- A robot joint's cable loom leaves a turning tube and bends onto a fixed circuit board. This part stops the loom from turning at that point, so that the joint's ±175° is taken up inside the tube. It also centres the board.
- Datum: the top of a fixed aluminium boss, 31 mm across, with a 25 mm bore through a 1.5 mm lip. The tube's turning end lies directly behind the lip.
- The board's underside is 1.5 mm above the datum. The board is 1.6 mm thick, with a 33 mm hole.
- The loom comes up the axis in a rubber sleeve, 7.8 mm square. From 5.2 mm below the datum it bends toward its socket on the board, at a radius of 12.2 mm to its middle. It already has its plugs on when this part is fitted.
- Each arm has two such joints: 3,000 a year.

The plugs are already on, so a closed ring could not be threaded over the loom. This one has a slot from just past its centre out through the rim, and slips on sideways. The loom also bends out through the slot, which must therefore face the loom's socket. The slot is 7.5 mm wide and pinches two flats of the 7.8 mm sleeve by 0.3 mm. A square sleeve between flat walls cannot turn.

Acetal gives a smooth edge against rubber and tolerates a light press fit. The ring is turned from bar, and the slot milled.

Three steps do the locating. A 25.08 mm spigot presses into the 25 mm lip; it is 1.3 mm long and stops 0.2 mm short of the turning tube. A 34.5 mm collar, 1.2 mm thick, lies under the board with 0.3 mm to spare, so the board shuts the ring in. A 32.7 mm hub centres the board with 0.15 mm a side.

The part in CadQuery (millimetres):

```python
"""Large support ring. The datum, the boss's top, lies at z = 160; +z runs to the board, and the slot points to the loom's socket."""

import cadquery as cq

BUSH_PRESS = 0.08
EDGE = 0.3
TRUNK_D = 3.4  # 4 mm2; signals 0.14 mm2
SLEEVE_WALL = 0.5
SLEEVE_SQUEEZE = 0.3
z_out = 3
tube_bearing_d = 27
board_hole = 33
gear_length = 57
case_wall = 13
plate = 4
stack = 35
winding = 5.5
brake_length = 16
TUBE_BEARING_WIDTH = 4
BEARING_LIP = 1.5
READER = 1.5
ENCODER_ROOM = 9.5
CARRIER = 3.5
CARRIER_PILOT = 1.5
BOARD_GAP = 3.5
CLIP_HUB = 2
BOARD_PLAY = 0.3
TUBE_PLUG_AT = 150

# stations along the joint's axis
z_gear = z_out + gear_length
z_wall = z_gear + case_wall
z_stack = z_wall + 1 + winding
z_case = z_stack + stack + winding + 2
z_ledge = z_case + plate
z_plate = z_ledge + CARRIER_PILOT
z_brake = z_plate + brake_length
z_reader = z_brake + ENCODER_ROOM
z_ceiling = z_reader + READER
z_carrier = z_ceiling + CARRIER
z_boss = z_ceiling + TUBE_BEARING_WIDTH + BEARING_LIP
z_board = z_carrier + BOARD_GAP
z_clip = z_board - 0.3

sleeve_side = 2 * (TRUNK_D + SLEEVE_WALL)

# support ring profile
spigot = tube_bearing_d - 2 + BUSH_PRESS
collar = board_hole + 1.5
hub = board_hole - BOARD_PLAY
z0 = z_boss - BEARING_LIP + 0.2
z1 = z_clip + CLIP_HUB

ring = (
    cq.Workplane("XY", origin=(0, 0, z0))
    .circle(spigot / 2)
    .extrude(z_boss - z0)
    .faces("<Z")
    .edges()
    .chamfer(EDGE)
    .faces(">Z")
    .workplane()
    .circle(collar / 2)
    .extrude(z_clip - z_boss)
    .faces(">Z")
    .workplane()
    .circle(hub / 2)
    .extrude(z1 - z_clip)
)

# round-ended harness slot that runs out through the rim
radius, width = -1, sleeve_side - SLEEVE_SQUEEZE
harness_slot = (
    cq.Workplane("XY", origin=(0, 0, z_ceiling))
    .center(radius + 10, 0)
    .slot2D(20 + width, width)
    .extrude(z1 - z_ceiling)
    .rotate((0, 0, 0), (0, 0, 1), TUBE_PLUG_AT)
)

result = ring.cut(harness_slot)
```
